Two tractor lift arms raise the squeegee frame of a floor scrubber. One of these parts hangs from each arm and pulls the frame up.

- Upper pin on the lift arm and lower rod on the frame: both 30 mm diameter, parallel, 710.6 mm between centres.
- On each, a collar and a shoulder or second collar leave 12 mm of axial room.
- Both joints turn as the arms swing, without grease, and need about 1 mm of play.
- Pull is about 0.35 kN at rest and up to 1 kN over bumps. The arms float when lowered, so the part is never pushed.
- Dirty water from below.
- 80 a year.

The part only pulls, so a flat strip with two eyes will do. It is S235 plate, laser cut with its holes and then painted; there is no bend or weld.

Strength does not size it. At 1 kN the section beside a hole carries 1,000 / ((60 − 31) × 10) = 3.4 MPa. The joints set the sizes instead. A 10 mm plate fills the 12 mm room with 1 mm on each side and presses on the pin with only 1,000 / (30 × 10) = 3.3 MPa, which suits a joint without grease.

The 31 mm holes give the 1 mm of play. A width of 60 mm leaves 14.5 mm round each hole, and the ends are rounded so that they turn clear. The overall length is about 771 mm.

CAD program (CadQuery, mm):

```python
"""Lift link."""

from math import cos, hypot, radians, sin
import cadquery as cq

PLATE = 10
LIFT_PIN = (328, 965)
PIVOT_Z = 220
PIVOT_HOLE = 31
TOOL_LIFT = 12
ROD_AT = (330, 185)


def swung(x, z, angle, point):
    """Where point comes to after a turn of angle degrees about the cross axis through (x, z)."""
    a = radians(angle)
    dx, dz = point[0] - x, point[1] - z
    return x + dx * cos(a) + dz * sin(a), z - dx * sin(a) + dz * cos(a)


ROD = swung(0, PIVOT_Z, -TOOL_LIFT, ROD_AT)
LINK_L = hypot(LIFT_PIN[0] - ROD[0], LIFT_PIN[1] - ROD[1])

result = (
    cq.Workplane("XZ")
    .center(0, LINK_L / 2)
    .rect(60, LINK_L + 60)
    .extrude(PLATE / 2, both=True)
    .edges("|Y")
    .fillet(29)
    .faces("<Y")
    .workplane(origin=(0, 0, 0))
    .pushPoints([(0, 0), (0, LINK_L)])
    .hole(PIVOT_HOLE)
)
```
